- Propeller for a ringed electric rotor; turns anticlockwise seen from ahead.
- Datum: front face of the hub on the shaft axis; z forward.
- **Ring:** 204 mm bore; the blades must not touch it.
- **Metal core:** a bush 12 mm in diameter, from z 0 to -18, with a groove 10.6 mm in diameter and 2.5 wide starting at z -11. Across its front runs a slot 7.04 wide and 6 deep, in which two flats on the motor's 9 mm collar drive it; a nut and washer, 10 mm across, clamp it from behind.
- **Tail cone:** 31.8 mm across, screwed onto the shaft behind. It must centre on the propeller by a 10° taper, 28 mm in diameter at z -18 and narrowing aft to z -25.
- **Duty:** 27 N at about 13,000 rpm; up to 17,300 rpm and 0.97 N·m; flight at 33 m/s
- -10 to +40 °C, dust, drizzle
- 120 a year; balance must repeat.

Speed sets the material. A blade weighs 3.4 g with its centre 51 mm out, so at 17,300 rpm it pulls with 570 N. At its root, 42 mm² beside the hub, that is 14 MPa. Bending adds to it: thrust and drag at that speed, about 7 N square to the blade and 51 mm further out, put 16 MPa on the root's 22 mm³, and the pull, which acts about 0.5 mm behind the root's middle, another 13. Glass-filled nylon breaks at about 100 MPa when damp, so it bears these 43 MPa with a factor of about two.

Moulding repeats thin twisted blades closely enough to balance. Six blades, at most 18 mm wide in plan, do not overlap seen along the axis, so they let the mould open straight without slides. Measured along the axis, they thin from 5.2 mm near the hub, which is 3.5 square to the blade, to 1.2 at the tip; they clear the ring by 1.6 mm.

The hub's outside follows the two halves of the mould. Behind and between the blades the rear half forms it, and it widens forward by 0.8°. Ahead of each blade's root only the front half can reach, and an outside that widened there too would hook that half by up to 0.2 mm. So there it narrows forward by 0.8° instead, which thins the wall from 2.5 mm to 2 at the front.

The pitch is 150 mm: 43 m/s at top speed, above the 33 needed.

Plastic fills the bush's groove and holds it along the axis; in the ends of the bush's slot it takes the torque. The hub is cored from the front to 2.5 mm walls with 0.8° of draft, so that it cools evenly. Behind, a skirt carries the cone's taper and leaves a 20 mm bore for the nut.

The model, in CadQuery:

```python
"""Left propeller."""

import math
import cadquery as cq

UP, DOWN = 1, -1
THROUGH = 300  # length of a cut that goes through everything
MOTOR_SHAFT = 5
DRIVE_D, DRIVE_FLATS, DRIVE_DEPTH, DRIVE_PLAY = 9, 7, 6, 0.04  # the collar whose flats turn the propeller
PROP_HUB_D, PROP_HUB, PROP_PITCH, BLADES = 32, 18, 150, 6
BLADE = [(14, 11.6, 6.7), (19, 11.2, 5.2), (26, 13, 4.4), (38, 16, 3.5), (55, 18, 2.6), (72, 17, 1.9), (87, 14, 1.5), (96, 10.5, 1.3), (100.3, 7, 1.2)]  # radius, width in plan, thickness along the axis
BLADE_EDGE = 0.8
BUSH_D, BUSH_GROOVE = 12, (10.6, 11, 2.5)  # the propeller's metal core; its groove: diameter, from the front, width
SKIRT_D, SKIRT_BORE, SKIRT_END, SKIRT_TAPER = 28, 20, -25, 10  # the propeller's skirt centres the tail cone


def tan(degrees):
    return math.tan(math.radians(degrees))


def steps(first, last, count):
    return [first + (last - first) * k / count for k in range(count + 1)]


def outline(*runs):
    """A closed wire: a spline through each run of points, and straight lines from run to run."""
    edges = []
    for run, after in zip(runs, runs[1:] + runs[:1]):
        run = [cq.Vector(*p) for p in run]
        edges.append(cq.Edge.makeSpline(run, parameters=list(range(len(run)))))
        edges.append(cq.Edge.makeLine(run[-1], cq.Vector(*after[0])))
    return cq.Wire.assembleEdges(edges)


PROP_WALL, DRAFT = 2.5, 0.8


def skirt_r(z):
    return SKIRT_D / 2 + (z + PROP_HUB) * tan(SKIRT_TAPER)


def blade_z(radius, across):
    """The chord of a blade, at that distance ahead of its middle."""
    return -PROP_HUB / 2 + across * min(PROP_PITCH / (2 * math.pi * radius), 1.1)


def blade_section(radius, width, thickness):
    shape = [(u, math.sin(math.pi * u**0.7)) for u in steps(0, 1, 8)]  # from the leading edge
    lower, upper = ([(radius, width * (0.5 - u), blade_z(radius, width * (0.5 - u)) + side * BLADE_EDGE / 2 + share * (thickness - BLADE_EDGE) * t) for u, t in shape]
                    for side, share in ((DOWN, -0.1), (UP, 0.9)))
    return outline(lower, upper[::-1])


def make_propeller_bush():
    """Moulded into the propeller. The nut clamps it on the motor's collar, whose flats drive its slot."""
    groove, front, width = BUSH_GROOVE
    ring = cq.Workplane("XY", origin=(0, 0, -front)).circle(BUSH_D).circle(groove / 2).extrude(-width)
    slot = cq.Workplane("XY").box(DRIVE_FLATS + DRIVE_PLAY, THROUGH, 2 * DRIVE_DEPTH)
    return cq.Workplane("XY").circle(BUSH_D / 2).circle(MOTOR_SHAFT / 2).extrude(-PROP_HUB).cut(ring).cut(slot)


def propeller():
    """Six blades, flared into a cored hub; it turns anticlockwise, seen from ahead. The plastic fills the bush's groove and the ends of its slot."""
    r, skirt, boss, floor = PROP_HUB_D / 2 - 0.1, SKIRT_D / 2, BUSH_D / 2 + PROP_WALL, PROP_WALL - PROP_HUB
    lean, skirt_lean = PROP_HUB * tan(DRAFT), (-PROP_HUB - SKIRT_END) * tan(DRAFT)
    blade = cq.Workplane(obj=cq.Solid.makeLoft([blade_section(*row) for row in BLADE]))
    edge = BLADE[0][1] / 2 + 0.2  # just beyond the blade's root
    # ahead of a blade the front half of the mould forms the hub, which narrows forward there
    relief = (
        cq.Workplane("YZ", origin=(boss, 0, 0))
        .polyline([(y, blade_z(BLADE[0][0], y)) for y in (-edge, edge)] + [(edge + 1, 1), (-edge - 1, 1)])  # flared forward, so that the halves close on a slope
        .close()
        .extrude(PROP_HUB_D / 2)
        .cut(cq.Workplane(obj=cq.Solid.makeCone(r, r - 2 * lean, 2 * PROP_HUB, cq.Vector(0, 0, -PROP_HUB))))
    )
    prop = (
        cq.Workplane("XZ")
        .polyline([(DRIVE_D / 2 + 0.3, 0), (boss, 0), (boss + lean, floor), (r - PROP_WALL, floor), (r + lean - PROP_WALL, 0), (r + lean, 0), (r, -PROP_HUB), (skirt, -PROP_HUB),
                   (skirt_r(SKIRT_END), SKIRT_END), (SKIRT_BORE / 2 + skirt_lean, SKIRT_END), (SKIRT_BORE / 2, -PROP_HUB), (DRIVE_D / 2 + 0.2, -PROP_HUB)])
        .close()
        .revolve(360, (0, 0, 0), (0, 1, 0))
        .edges("%CIRCLE")
        .filter(lambda e: abs(e.Center().z - floor) < 0.1)
        .fillet(PROP_WALL / 2)
    )
    for k in range(BLADES):
        prop = prop.cut(relief.rotate((0, 0, 0), (0, 0, 1), k * 360 / BLADES))
    for k in range(BLADES):
        prop = prop.union(blade.rotate((0, 0, 0), (0, 0, 1), k * 360 / BLADES))
    return prop.cut(make_propeller_bush())


result = propeller()
```
